The body of a wafer probe holder carries two coaxial jacks and a socket tube, and is itself the driven guard round the signal. Datum: its rear face and the shank's axis.

- A positioner clamps it by a shank in a bore of 3.175 to 3.3 mm.
- Two SSMC jacks enter from below: thread 3.5 mm, reaching 6.3 mm above a hexagonal flange 4 mm across flats. Nuts on top are 4.76 mm across flats and 1.3 mm high; plugs need 3 mm of thread above them. The flanges must not turn.
- The socket tube, 2.5 mm wide, is soldered in. Its top lies 1.6 mm below the axis, its rear end 13.7 mm ahead of the datum face.
- A bare 0.4 mm signal wire leaves the tube and runs to both jack tails, at least 0.4 mm from this part. It may have up to 100 fF to the wafer chuck below.
- At most 7 mm wide; up to 230 °C.
- Joints must be reachable, rinsed and drained. The cables do not pull. 1,000 a year.

Two nuts abreast would need 9.5 mm, so the jacks stand in line, 6.35 mm apart, on a bar 6.35 mm square. Free-cutting brass C360 turns and mills cleanly and takes solder and gold.

The shank is turned to 3.16 mm; 4.3 microns of nickel and gold per side make it 3.17. A 0.4 mm radius eases its root.

A pocket 4.2 mm wide and 4.55 mm deep is milled from below. Its sides hold the flanges' flats, and it leaves a 1.8 mm roof, so 3.2 mm of thread remains above each nut. Being open, it lets the iron in and the rinse out. As the cables do not pull, the rear wall can be 0.8 mm.

The tube sits in a slot 2.6 mm wide, which gives 0.05 mm per side for solder. The slot's 1 mm corner radii meet the tube's rear corners, and so stop and centre it. A 2 mm throat between them passes the wire.

The model, in FreeCAD:

```python
"""Housing. Pocket and slot are open below, to be soldered, washed and dried; the wire's 20 fF to the chuck are within the 100 allowed."""

import FreeCAD as App
import Part
from FreeCAD import Vector
from math import sqrt

BODY, BODY_L = 6.35, 16.1
SHANK_D, SHANK_L, SHANK_R, SHANK_CHAMFER = 3.16, 5.6, 0.4, 0.3  # plated, it slips into a positioner's 1/8 inch bore
POCKET_W, POCKET_L, POCKET_R, REAR_WALL, ROOF = 4.2, 12, 1.7, 0.8, 1.8  # the pocket keeps the jacks from turning
NOSE_W = 2.5
NOSE_H = 4.8
NOSE_L = 18.5
MOUTH_Y, NOSE_Z = -32.2, -4
SOLDER_GAP, SLOT_R = 0.05, 1
JACK_Y, JACK_HOLE = (-3.6, -9.95), 3.6
POCKET_END = -REAR_WALL - POCKET_L
SLOT_W, SLOT_DEPTH = NOSE_W + 2 * SOLDER_GAP, BODY / 2 + NOSE_Z + NOSE_H / 2
SLOT_END = MOUTH_Y + NOSE_L + SLOT_R - sqrt(SLOT_R ** 2 - (SLOT_R - SOLDER_GAP) ** 2)


def rounded_box(width, length, height, radius, y):
    """Box from the body's underside up and from y on, its upright edges rounded."""
    box = Part.makeBox(width, length, height, Vector(-width / 2, y, -BODY / 2))
    return box.makeFillet(radius, [e for e in box.Edges if e.BoundBox.ZLength > height / 2])


body = Part.makeBox(BODY, BODY_L, BODY, Vector(-BODY / 2, -BODY_L, -BODY / 2))
shank = Part.makeCylinder(SHANK_D / 2, SHANK_L, Vector(0, 0, 0), Vector(0, 1, 0))
part = body.fuse(shank).removeSplitter()
part = part.makeFillet(SHANK_R, [e for e in part.Edges
                                 if isinstance(e.Curve, Part.Circle) and abs(e.CenterOfMass.y) < 0.001])
part = part.makeChamfer(SHANK_CHAMFER, [e for e in part.Edges if e.CenterOfMass.y > SHANK_L - 0.001])

pocket = rounded_box(POCKET_W, POCKET_L, BODY - ROOF, POCKET_R, POCKET_END)
part = part.cut(pocket)

# The slot narrows to a throat for the wire; its shoulders stop and centre the nose
slot = rounded_box(SLOT_W, BODY, SLOT_DEPTH, SLOT_R, SLOT_END - BODY)
throat = Part.makeBox(2 * SLOT_R, 2 * SLOT_R, SLOT_DEPTH, Vector(-SLOT_R, SLOT_END - SLOT_R, -BODY / 2))
part = part.cut(slot.fuse(throat).removeSplitter())

for y in JACK_Y:
    part = part.cut(Part.makeCylinder(JACK_HOLE / 2, BODY, Vector(0, y, 0)))

result = part.removeSplitter()
Part.show(result)
```
